This arm carries the side brush of a floor scrubber and lets it swing inward when it meets something. All positions are from its pivot, a 10 mm shoulder screw with a 10 mm long shoulder, hanging from the deck above. The brush's axis is 78 mm to the right and 98 mm behind. The return spring's pin, with an M8 thread, is 58 mm to the left and 15 mm behind; it also stops the arm at both ends of its 28 degree swing.

The motor stands on top: 42 × 66 mm, its centre 11 mm ahead of its 10 mm shaft, with four M4 threads at 15 mm to each side, 13 mm behind and 35 mm ahead of it. It is turned 10 degrees anticlockwise about the shaft. The deck is cut away where the motor stands and swings. Between deck and brush there are 11 mm of height over the brush's hub, which is 28 mm across; round the hub the brush lies 7 mm lower. The spring pulls with 48 N. Against its stop, the arm may get 600 N at the brush, taken in its own plane. Wet; 300 a year.

Eleven millimetres of height rule out anything but a flat plate. I use 8 mm S235, laser cut, which leaves 1.5 mm above and 1.5 mm below. It also suits the pivot's 10 mm shoulder, with a thin flanged bush pressed into a reamed 12 mm hole so that the arm swings in the wet without grease.

The shape joins three points: two 30 mm wide limbs meet at a 36 mm disc round the pivot. With 600 N at the brush, 125 mm away, the worst section is where the long limb leaves the disc: 600 × 115 / (8 × 30² / 6) = 58 MPa.

Under the motor the arm widens to a 46 × 68 mm pad, turned with it, so the whole foot is supported. The shaft passes a 16 mm hole, and four 4.5 mm holes take its screws from below. Their button heads, 2.2 mm high, stay 2 mm outside the brush's hub. The spring's pin screws into an M8 thread as deep as the plate. The arm is powder coated.

CAD program (CadQuery, mm):

```python
"""Side arm. The origin is the deck's centre, so the pivot lies at x = 330, y = -10; x is to the right, y ahead, and z = 0 the arm's underside."""

import math
import cadquery as cq

LINK_T = 8
BUSH_D = 12
SIDE_BRUSH_AT = (408, -108)
WORM_HOLES = [(x, y) for x in (-15, 15) for y in (-13, 35)]
SIDE_PIVOT = (330, -10)
SIDE_SWING = 28
SIDE_MOTOR_TURN = 10
SIDE_TAIL_L = 60
SIDE_TAIL_ANGLE = 180 + SIDE_SWING / 2
CLEAR = {3: 3.4, 4: 4.5, 5: 5.5, 6: 6.6, 8: 9, 10: 11, 12: 13.5}


def sin(degrees):
    return math.sin(math.radians(degrees))


def cos(degrees):
    return math.cos(math.radians(degrees))


def holes(d, points, plane="XY"):
    return cq.Workplane(plane).pushPoints(points).circle(d / 2).extrude(LINK_T)


def link(start, end, width):
    dx, dy = end[0] - start[0], end[1] - start[1]
    return (
        cq.Workplane("XY")
        .center(start[0] + dx / 2, start[1] + dy / 2)
        .slot2D(math.hypot(dx, dy) + width, width, math.degrees(math.atan2(dy, dx)))
        .extrude(LINK_T)
    )


SIDE_MOTOR_AT = cq.Plane(
    origin=(*SIDE_BRUSH_AT, 0),
    xDir=(cos(SIDE_MOTOR_TURN), sin(SIDE_MOTOR_TURN), 0),
    normal=(0, 0, 1),
)
SIDE_TAIL = (SIDE_PIVOT[0] + SIDE_TAIL_L * cos(SIDE_TAIL_ANGLE), SIDE_PIVOT[1] + SIDE_TAIL_L * sin(SIDE_TAIL_ANGLE))

motor_plate = (
    cq.Workplane(SIDE_MOTOR_AT)
    .center(0, 11)
    .rect(46, 68)
    .extrude(LINK_T)
    .edges("|Z")
    .fillet(8)
)

arm = cq.Workplane("XY").pushPoints([SIDE_PIVOT]).circle(18).extrude(LINK_T)
for end in (SIDE_BRUSH_AT, SIDE_TAIL):
    arm = arm.union(link(SIDE_PIVOT, end, 30))

result = (
    arm.union(motor_plate)
    .cut(holes(BUSH_D, [SIDE_PIVOT]))
    .cut(holes(8, [SIDE_TAIL]))
    .cut(holes(16, [SIDE_BRUSH_AT]))
    .cut(holes(CLEAR[4], WORM_HOLES, SIDE_MOTOR_AT))
)
```
